- A water turbine's runner, 566 mm in diameter, turns half below and half above a deck, at 1000 rpm. On its rising side it drags water up into the hood. This part has to strip that water off.
- Distances are taken sideways from the shaft's axis, and along the shaft from the middle of the opening.
- The deck's opening ends 450 mm from the axis on the rising side, and 220 mm to each side along the shaft. The deck carries on beyond these edges; its underside lies 30 mm below the axis.
- The runner lifts straight up for replacement, with this part in place.
- Sandy water hits it all the time.
- 40 a year.

Between the runner's rim and the deck's edge there is a gap of 167 mm, through which water flies up at rim speed: 0.283 m × 104.7 rad/s = 30 m/s. A flat plate under the deck closes most of it.

The plate is laser-cut from 8 mm S235, 175 × 550 mm, welded to the deck's underside and painted with the casing. Its free edge stands 305 mm from the axis. That is about 23 mm from the rim, close enough to strip the water, and it leaves 22 mm at the side when the runner is lifted out.

It laps 30 mm under the opening's end and 55 mm under each side. So it is held along three edges, and only the edge toward the runner is free.

The part in OpenSCAD (millimetres):

```openscad
// Splash baffle. Strips the water that the runner would carry up into the hood
// x = 0 is the edge under the deck, 480 from the shaft's axis, and X runs toward the shaft; y = 0 is the middle of the opening, and the top face lies against the deck

$fn = 96;

BAFFLE_W = 175;
BAFFLE_T = 8;
SEAL_RING_L = 55;
HOOD_W = 460;
HOOD_SIDE_T = 10;
OPENING_Y = HOOD_W / 2 - HOOD_SIDE_T;
SEAL_RING_END = OPENING_Y + SEAL_RING_L;

translate([0, -SEAL_RING_END, 0])
    cube([BAFFLE_W, 2 * SEAL_RING_END, BAFFLE_T]);
```
